Two cables, 12 and 7 mm thick, hang between the motors of a robot's turret and need holding halfway. Design the arm that carries their clamp. It bolts to a flat, upright iron face by two M6 screws. Taking the first screw as zero, the second is 26 mm across and 20 down. The clamp, 16 wide and 60 high, is centred 160 across and 43 up, on the same side as the screw heads. Its two M5 screws stand 23 above and below its centre, and only their heads can be reached. Besides the cables' weight, allow for a hand pull of 100 N square to the face. The hall is damp and oily. 800 pieces are made a year.

Everything lies in one plane, so a flat plate does it, with no bend. It is laser-cut from 5 mm S235 and zinc-plated against damp.

The clamp's screws can only be turned from the front, so the plate carries their M5 threads itself. Five millimetres gives six turns. The M6 holes are plain, 6.6 mm.

The arm is deepest near its root, about 45 mm, and narrows toward the clamp, where an upright tongue 20 to 30 mm wide backs the 16 mm clamp. A 100 N pull at the clamp acts 134 mm from the outer foot screw. With the hole taken off, the section there is 38 x 5 mm, or 158 mm³, so the stress is 13,400 / 158 = 85 MPa, well under the 235 MPa yield. Outer corners are rounded at 5 mm, because hands and cables pass them.

The part in build123d (millimetres):

```python
"""Cable stay. x runs across and y up, with the first foot screw at (0, 330); the back, z = 0, lies on the iron face, and the clamp stands on z = 5."""

import math
from typing import NamedTuple
from build123d import *

FLOOR = Location()
STOCK = 3
LEAD = 0.6  # lead-in of bores and spigots
DRILL_POINT = 140
WAYS = {"+X": (1, 0, 0), "-X": (-1, 0, 0), "+Y": (0, 1, 0), "-Y": (0, -1, 0), "+Z": (0, 0, 1), "-Z": (0, 0, -1)}


class Thread(NamedTuple):
    pitch: float
    clear: float  # clearance hole
    head: float  # ISO 4762
    key: float
    sink: float  # counterbore


METRIC = {3: Thread(0.5, 3.4, 5.5, 2.5, 6.5), 4: Thread(0.7, 4.5, 7, 3, 8), 5: Thread(0.8, 5.5, 8.5, 4, 10), 6: Thread(1, 6.6, 10, 5, 11), 8: Thread(1.25, 9, 13, 6, 15),
          10: Thread(1.5, 11, 16, 8, 18), 12: Thread(1.75, 13.5, 18, 10, 20), 16: Thread(2, 17.5, 24, 14, 26), 20: Thread(2.5, 22, 30, 17, 38)}


def polar(radius, angle, at=(0, 0)):
    return (at[0] + radius * math.cos(math.radians(angle)), at[1] + radius * math.sin(math.radians(angle)))


def ring(circle, count, start=0, at=(0, 0)):
    """Places evenly spaced on a bolt circle."""
    return [polar(circle / 2, start + 360 * k / count, at) for k in range(count)]


def grid(width, height, at=(0, 0)):
    """The four corners of a rectangle, anticlockwise."""
    return [(at[0] + u * width / 2, at[1] + v * height / 2) for u, v in ((1, -1), (1, 1), (-1, 1), (-1, -1))]


class Side(NamedTuple):
    """A face square to an axis: the way it looks and its level. Places on it are (x, y), (x, z) or (y, z)."""
    way: str
    level: float

    def down(self, depth):
        return Side(self.way, self.level - depth * sum(WAYS[self.way]))

    def back(self):
        return Side({"+": "-", "-": "+"}[self.way[0]] + self.way[1], self.level)

    def point(self, u=0, v=0):
        return Vector({"X": (self.level, u, v), "Y": (u, self.level, v), "Z": (u, v, self.level)}[self.way[1]])

    def at(self, u=0, v=0, angle=0):
        """Where a piece stands on the face, its x turned from u toward v."""
        return Plane(self.point(u, v), self.point(*polar(1, angle)) - self.point(), WAYS[self.way]).location

    def plane(self):
        return Plane(self.point(), self.point(1, 0) - self.point(), WAYS[{"X": "+X", "Y": "-Y", "Z": "+Z"}[self.way[1]]])


def top(level):
    return Side("+Z", level)


class Flat(NamedTuple):
    """An open face: the stock above it goes, inside a round (d) or a rectangle (width, height); fit: it gets a finishing pass."""
    name: str
    side: Side
    size: object
    at: tuple = (0, 0)
    stock: float = STOCK
    hole: float = 0  # open in the middle
    fit: bool = False


class Bore(NamedTuple):
    """A round seat or recess; cored: what is open already; island: a spigot that stays in it."""
    name: str
    side: Side
    d: float
    depth: float
    at: tuple = (0, 0)
    cored: float = 0
    fit: bool = False
    island: float = 0


class Pocket(NamedTuple):
    """A window or recess round the given circles (u, v, radius); rim: only so much of it is metal; frame: of a slanted one; fit: its floor gets a finishing pass."""
    name: str
    side: Side
    circles: list
    depth: float
    rim: float = 0
    frame: Location = FLOOR
    fit: bool = False


class Groove(NamedTuple):
    """An undercut in a bore, from the side's level down."""
    name: str
    side: Side
    d: float
    width: float
    bore: float
    at: tuple = (0, 0)


class Track(NamedTuple):
    """A round-ended slot about the origin: the radius of its middle, and the angles of its ends' centres."""
    name: str
    side: Side
    radius: float
    width: float
    start: float
    end: float
    depth: float


class Lead(NamedTuple):
    """The lead-in of a bore that is cut from the other side."""
    name: str
    side: Side
    d: float
    at: tuple = (0, 0)


class Spots(NamedTuple):
    """Seats for screw heads, cut by a flat drill."""
    name: str
    side: Side
    at: list
    d: float
    depth: float


class Holes(NamedTuple):
    """Drilled holes; tapped if they have a pitch; sink: (d, depth) of a counterbore, cone: d of a countersink; on: how deep the drill runs on; frame: of a slanted hole."""
    name: str
    side: Side
    at: list
    d: float
    depth: float
    pitch: float = 0
    reamed: bool = False
    through: bool = False
    sink: tuple = None
    cone: float = 0
    on: float = 0
    frame: Location = FLOOR
    point: float = DRILL_POINT

    @property
    def drill(self):
        return round(20 * (self.d - self.pitch - 0.2 * self.reamed)) / 20

    @property
    def drilled(self):
        """Depth of the drill's full diameter."""
        return self.on or self.depth + (0 if self.through else 2 * self.pitch + self.reamed)


def tapped(name, side, at, m, depth, through=False, pitch=0, sink=None):
    return Holes(name, side, at, m, depth, pitch or METRIC[m].pitch, through=through, sink=sink)


def outline(points):
    """A sketch through (u, v) or (u, v, corner radius)."""
    with BuildSketch() as shape:
        Polygon(*[p[:2] for p in points], align=None)
        for p in points:
            if len(p) > 2 and p[2]:
                fillet(shape.vertices().sort_by_distance((*p[:2], 0))[0], p[2])
    face = shape.sketch.face()
    return face if face.normal_at().Z > 0 else -face


def tangents(circles):
    """For circles in anticlockwise order: the angle at which the outer tangent leaves each for the next."""
    return [math.degrees(math.atan2(b[1] - a[1], b[0] - a[0]) - math.acos((a[2] - b[2]) / math.dist(a[:2], b[:2]))) for a, b in zip(circles, circles[1:] + circles[:1])]


def hull(circles, inset=0):
    """A sketch stretched round circles (u, v, radius), given anticlockwise."""
    angles = tangents(circles)
    with BuildSketch() as shape:
        with BuildLine():
            for c, following, start, end in zip(circles, circles[1:] + circles[:1], angles[-1:] + angles[:-1], angles):
                CenterArc(c[:2], c[2] - inset, start, (end - start) % 360)
                Line(polar(c[2] - inset, end, c), polar(following[2] - inset, end, following))
        make_face()
    return shape.sketch.face()


def curved_slot(track):
    with BuildSketch() as shape:
        with BuildLine() as middle:
            CenterArc((0, 0), track.radius, track.start, track.end - track.start)
        SlotArc(middle.edge(), track.width)
    return shape.sketch.face()


def slab(shape, side, height, draft=0, edge=0):
    """A sketch drawn up from a side, with draft, its far edge rounded."""
    with BuildPart() as solid:
        extrude(side.plane() * shape, height, dir=WAYS[side.way], taper=draft)
        if edge:
            fillet(solid.faces().sort_by(Axis((0, 0, 0), WAYS[side.way]))[-1].edges(), edge)
    return solid.part


def turned(profile, axis="Z", at=(0, 0)):
    """A profile of (radius, level) or (radius, level, corner radius) revolved about an axis through a place."""
    place = Plane(Side("+" + axis, 0).at(*at))
    with BuildPart() as solid:
        revolve(Plane(place.origin, place.x_dir, -place.y_dir) * outline(profile), Axis(place.origin, place.z_dir))
    return solid.part


def cutter(cut):
    """The room that one hole, bore or groove takes, below z = 0."""
    r = cut.d / 2
    if isinstance(cut, Groove):
        return turned([(0, 0), (r, 0), (r, -cut.width), (0, -cut.width)])
    if isinstance(cut, Lead):
        return turned([(0, 0), (r + LEAD, 0), (r - 1, -LEAD - 1), (0, -LEAD - 1)])
    if isinstance(cut, Spots):
        return turned([(0, 0), (r, 0), (r, -cut.depth), (0, -cut.depth)])
    if isinstance(cut, Bore):
        if cut.island:
            s = cut.island / 2
            return turned([(s - LEAD, 0), (r, 0), (r, -cut.depth), (s, -cut.depth), (s, -LEAD)])
        return turned([(0, 0), *([(r + LEAD, 0), (r, -LEAD)] if cut.fit else [(r, 0)]), (r, -cut.depth), (0, -cut.depth)])
    mouth = [(cut.sink[0] / 2, 0), (cut.sink[0] / 2, -cut.sink[1]), (r, -cut.sink[1])] if cut.sink else [(cut.cone / 2, 0), (r, r - cut.cone / 2)] if cut.cone else [(r, 0)]
    core = cut.drill / 2
    tip = cut.drilled + core / math.tan(math.radians(cut.point / 2))
    end = [(0, -cut.depth)] if cut.through else [(core, -cut.depth), (core, -cut.drilled), (0, -tip)] if cut.drilled > cut.depth and core < r else [(0, -tip)]
    return turned([(0, 0), *mouth, (r, -cut.depth), *end])


def machine(cuts):
    """Takes faces, seats, pockets and holes out of the piece that is being built."""
    for cut in cuts:
        if isinstance(cut, Flat):
            with BuildSketch(cut.side.plane()) as area:
                with Locations(cut.at):
                    Rectangle(*cut.size) if isinstance(cut.size, tuple) else Circle(cut.size / 2)
            extrude(area.sketch, cut.stock + 1, dir=WAYS[cut.side.way], mode=Mode.SUBTRACT)
        elif isinstance(cut, Pocket):
            add(cut.frame * slab(hull(cut.circles), cut.side.back(), cut.depth), mode=Mode.SUBTRACT)
        elif isinstance(cut, Track):
            add(slab(curved_slot(cut), cut.side.back(), cut.depth), mode=Mode.SUBTRACT)
        else:
            room, frame = cutter(cut), cut.frame if isinstance(cut, Holes) else FLOOR
            with Locations(*[frame * cut.side.at(*p) for p in (cut.at if isinstance(cut, (Holes, Spots)) else [cut.at])]):
                add(room, mode=Mode.SUBTRACT)


CLAMP_SCREWS = 23
BRACKET_THICK = 5


class Clamp(NamedTuple):
    """A split clamp: its size, its screws' distance from the middle and their counterbores, and each line's place (across, high)."""
    size: tuple
    screws: float
    sink: float
    lines: dict


TRUNK = {"motor 3": (4.5, -5.5), "wrist motors": (4.5, 5.5), "user": (-4.5, -10), "encoders": (-4.5, 0), "air": (-4.5, 10)}  # places of other cables; the stay's clamp gets its own lines below
ARM_CLAMP_AXIS = 18
ARM_CLAMP = Clamp((16, 60, 36), CLAMP_SCREWS, 8, {name: (across, ARM_CLAMP_AXIS - row) for name, (across, row) in TRUNK.items()})
DECK_RUN = 365
STAY_CLAMP = ARM_CLAMP._replace(lines={"motor 2": (-8, 18), "encoder 2": (11, 18)})  # halfway to motor 2, on this stay
STAY_AT = (160, DECK_RUN + 8)
STAY_FEET = [(0, 330), (26, 310)]


class Sheet(NamedTuple):
    """Laser-cut sheet on z = 0. Tabs stand up from its edge y = 0, bent at a radius of one thickness; each is drawn from the end of its bend."""
    thick: float
    base: Face
    tabs: tuple = ()
    drilled: tuple = ()


def pierced(edge, *openings):
    """A sketch with openings: other sketches, or (diameter, places)."""
    with BuildSketch() as shape:
        add(edge)
        for opening in openings:
            if isinstance(opening, tuple):
                with Locations(*opening[1]):
                    Circle(opening[0] / 2, mode=Mode.SUBTRACT)
            else:
                add(opening, mode=Mode.SUBTRACT)
    return shape.sketch.face()


def passing(m, places):
    return METRIC[m].clear, places


STAY_CLAMP_SCREWS = ring(2 * STAY_CLAMP.screws, 2, 90, STAY_AT)
CABLE_STAY = Sheet(BRACKET_THICK, pierced(outline([(-10, 340, 5), (-10, 322, 5), (18, 298, 5), (40, 298, 5), (170, 335, 5), (170, 405, 5), (150, 405, 5), (140, 350, 10)]), passing(6, STAY_FEET)),
                   drilled=[tapped("clamp screws", top(BRACKET_THICK), STAY_CLAMP_SCREWS, 5, BRACKET_THICK, through=True)])
sheet = CABLE_STAY

t = sheet.thick
with BuildPart() as piece:
    extrude(sheet.base, t, dir=WAYS["+Z"])
    for tab in sheet.tabs:
        root = tab.edges().sort_by(Axis.Y)[0].bounding_box()
        revolve(Plane.XZ * outline(grid(root.size.X, t, (root.center().X, t / 2))), Axis((0, 0, 2 * t), WAYS["+X"]), 90)
        extrude(Plane.XZ.offset(-t) * Pos(0, 2 * t) * tab, t, dir=WAYS["+Y"])
    machine(sheet.drilled)

result = piece.part
```
